Each heated punch of a baking press is bolted up against a flat sheet, with a 3 mm gap between them set by three load-bearing washers. This part fills the gap, keeps dough and steam out of the wiring opening above and stops the heater from dropping out when the head is tipped.

Positions are from the punch's axis, seen from above:

- Punch top: 60 mm in diameter with a 0.5 mm chamfer.
- Washers: 12 mm in diameter, at 20 mm radius, at 60°, 180° and 300°.
- Heater: 8 mm in diameter, on the axis; two 2 mm leads, 3.2 mm apart, go up.
- Thermal cut-out: 16 mm body at (15, 0).
- Sensor: 7 mm hexagon at (−8, 14).
- Opening above: reaches 24 mm from the axis.
- Punch at 220 °C, 240 °C at worst; near food.
- No pressing load. 1200 a year.

With 240 °C possible beside food and no load to carry, PTFE fits: it bears 260 °C and wipes clean. It would creep under the bolts, so the washers pass through it in 13 mm holes and take all the force.

The disc is 2.8 mm thick, in the gap of 3 mm, and 58 mm in diameter. Cold, that stays inside the punch's chamfered edge; at 240 °C it grows to 60 mm, which covers the chamfer but doesn't stand out past the punch. It laps the opening above by 5 mm.

Thickness and washers' holes leave the disc room to grow. PTFE lengthens by about 3.5% up to 240 °C. A disc as thick as the gap becomes 3.1 mm, takes some of the bolts' force and creeps. The 2.8 mm become 2.9 mm; the sheet may measure 2.9 mm at most, which just fills the gap when hot. At 2.8 mm, a slit of 0.2 mm stays open cold and 0.1 mm hot: too narrow for dough, but not tight against steam. The inner edges of 12.3 mm holes move from 13.85 to 14.3 mm from the axis and bind on the washers, which begin at 14 mm. Those of the 13 mm holes move from 13.5 to 13.97 mm and stay clear.

The hole on the axis is 6 mm. Both leads pass, but the 8 mm heater cannot, so no separate retainer is needed. The cut-out gets 18 mm and the sensor 10 mm, enough to clear their bodies. The thinnest webs left are 2.5 mm, beside the washers' holes.

Everything is a through hole in flat sheet, so the disc is routed in one setting, held by vacuum.

The model, in OpenSCAD:

```openscad
// Punch disc. Closes the gap over the punch and keeps its heater in; the mica washers in its holes carry the load.

$fn = 96;
eps = 0.01;

DISC_D = 58;
DISC_T = 2.8;  // in a gap of 3; PTFE grows by 3.5% up to 240 C
MICA_D = 12;
PUNCH_BOLT_R = 20;
PUNCH_CUT_OUT = [15, 0];
PUNCH_SENSOR = [-8, 14];

function circle_of_three(radius, start) =
    [for (a = [0, 120, 240]) [radius * cos(start + a), radius * sin(start + a)]];

PUNCH_BOLTS = circle_of_three(PUNCH_BOLT_R, 60);
LEAD_HOLE = 6;
CUT_OUT_HOLE = 18;
SENSOR_HOLE = 10;

module hole(d, at = [0, 0]) {
    translate([at[0], at[1], -eps])
        cylinder(d = d, h = DISC_T + 2 * eps);
}

module disc() {
    difference() {
        cylinder(d = DISC_D, h = DISC_T);
        hole(LEAD_HOLE);
        hole(CUT_OUT_HOLE, PUNCH_CUT_OUT);
        hole(SENSOR_HOLE, PUNCH_SENSOR);
        for (p = PUNCH_BOLTS)
            hole(MICA_D + 1, p);  // clear of the washers when hot
    }
}

disc();
```
